- Job: strengthen a cargo rail where welding has softened it.
- The rail is a square 6061 tube, 20 mm outside with a 17.6 mm bore, 940 mm long. Its middle is welded across a beam 80 mm wide.
- Yield is about 110 MPa near the weld and 240 MPa well away from it.
- In a hard landing a cargo support presses down with 190 N at 445 mm each side of the middle.
- The bore is free for 200 mm each way from the middle; screws enter beyond that. Both ends of the rail are open, and a 4 mm hole leads into the bore at the middle.
- Four to an aircraft, 160 a year.

At the beam's edge the rail carries 190 N x 405 mm = 77 N m. Alone, with a section modulus of 534 mm³, it would see 144 MPa in metal that yields at 110. A second tube inside brings the modulus to about 850 mm³ and the stress to 90 MPa.

I use 17 x 17 x 1.2 mm 6061 box tube, sawn to 180 mm. It slides in after welding, so it keeps its own temper, and the 0.6 mm of play leaves room for epoxy injected through the middle hole. It runs 50 mm past the beam on each side. Where it stops, the bare rail sees 126 MPa, in metal good for 240. It needs no holes and no coating.

The part in build123d (millimetres):

```python
"""Rail liner. Bonded into a deck rail after welding, where the weld has softened it."""

from build123d import *

RAIL_LINER = (17, 17, 1.2)
LINER_HALF = 90
CUT = Mode.SUBTRACT
FRONT = Plane.XZ
ORIGIN = ((0, 0),)


def rects(w, h, at=ORIGIN, r=0, turn=0):
    with BuildSketch() as sketch:
        with Locations(*at):
            if 2 * r >= min(w, h):
                SlotOverall(max(w, h), min(w, h), rotation=turn + 90 * (h > w))
            elif r:
                RectangleRounded(w, h, r, rotation=turn)
            else:
                Rectangle(w, h, rotation=turn)
    return sketch.sketch


def combined(*sketches, less=()):
    with BuildSketch() as sketch:
        for one in sketches:
            add(one)
        for one in less:
            add(one, mode=CUT)
    return sketch.sketch


def pad(sketch, plane, start, end, mode=Mode.ADD):
    """Extrudes a sketch between two offsets of a plane."""
    return extrude(plane.offset(start) * sketch, amount=end - start, dir=plane.z_dir, mode=mode)


def box_section(w, h, wall, r=0):
    return combined(rects(w, h, r=r), less=[rects(w - 2 * wall, h - 2 * wall, r=max(r - wall, 0))])


with BuildPart() as part:
    pad(box_section(*RAIL_LINER), FRONT, -LINER_HALF, LINER_HALF)

result = part.part
```
